Each of these members runs through a multicopter's hub and carries an arm tube on either end. The tubes have a bore of 33.3 mm high by 19.0 mm wide and start 184 mm from the hub's centre; M5 bolts cross them horizontally at 194 and 216 mm. Vertical bolts, M4 at 45 and 120 mm and M5 at 72 mm to each side, fix the member to the hub. Every bolt runs in a 7.94 mm aluminium sleeve that enters from the outer side. The load to design for is a landing on the right or left side: 400 N upward on a tube, 317 mm from the centre, with the support at 72 mm. Tubes are pushed on by hand at assembly. Yearly need: 400.

Bending at the support governs: 400 N x 245 mm = 98 N m. A hollow section that fills the tube's bore puts the metal where it works. No stock size fits, so a 6063-T6 extrusion is made to suit, 33 x 18.7 mm, which leaves about 0.3 mm of play. It is then sawn and drilled in a jig.

With 1 mm walls, less the bolt holes, the stress is about 160 MPa against a yield of 170 MPa. Walls of 0.8 mm would reach about 195 MPa.

Each bolt hole is 5.3 mm in the near wall and 8.1 mm in the outer one, so a sleeve drops in and stops on the near wall. The ends lie about 246 mm from the centre, giving roughly 62 mm of overlap. They are sawn 10 degrees aslant both ways, so one corner enters the tube first and leads it on.

The part in FreeCAD (millimetres):

```python
"""Hub spar."""

import math
import FreeCAD as App
import Part
from FreeCAD import Vector

BOTH = (-1, 1)
CLEAR = {3: 3.4, 4: 4.5, 5: 5.3}  # clearance holes
TUBE_CORNER = 2
TUBE_Y = 72  # from the spar's middle to its vertical M5 bolts
SPAR_H, SPAR_W, SPAR_WALL, SPAR_END = 33, 18.7, 1, 246  # 0.3 under the tube's bore
SPAR_SLANT = 10  # a spar's end slants both ways, so that one corner leads into the tube
ROOT_BOLTS = (194, 216)
SLEEVE_HOLE = 8.1
SPAR_BOLT, BOX_BOLT = 120, 45  # from the spar's middle to its M4 bolts


def rounded_bar(width, height, corner):
    """A bar along x, centred on the origin, with its long edges rounded."""
    half = SPAR_END + SPAR_H
    bar = Part.makeBox(2 * half, width, height, Vector(-half, -width / 2, -height / 2))
    return bar.makeFillet(corner, [e for e in bar.Edges if e.Length > half])


slant = math.tan(math.radians(SPAR_SLANT))
spar = rounded_bar(SPAR_W, SPAR_H, TUBE_CORNER)
spar = spar.cut(rounded_bar(SPAR_W - 2 * SPAR_WALL, SPAR_H - 2 * SPAR_WALL, TUBE_CORNER - SPAR_WALL))
for s in BOTH:
    spar = spar.cut(Part.makeCylinder(SPAR_H, 2 * SPAR_H, Vector(s * SPAR_END, 0, 0), Vector(s, -slant, -slant)))

holes = [(Vector(s * r, 0, 0), Vector(0, 1, 0)) for s in BOTH for r in ROOT_BOLTS]
holes += [(Vector(s * r, 0, 0), Vector(0, 0, 1)) for s in BOTH for r in (BOX_BOLT, TUBE_Y, SPAR_BOLT)]
for point, way in holes:
    spar = spar.cut(Part.makeCylinder(CLEAR[5] / 2, 2 * SPAR_H, point - way * SPAR_H, way))
    spar = spar.cut(Part.makeCylinder(SLEEVE_HOLE / 2, SPAR_H, point, way))  # a crush sleeve is glued in through the outer wall

result = spar
Part.show(result)
```
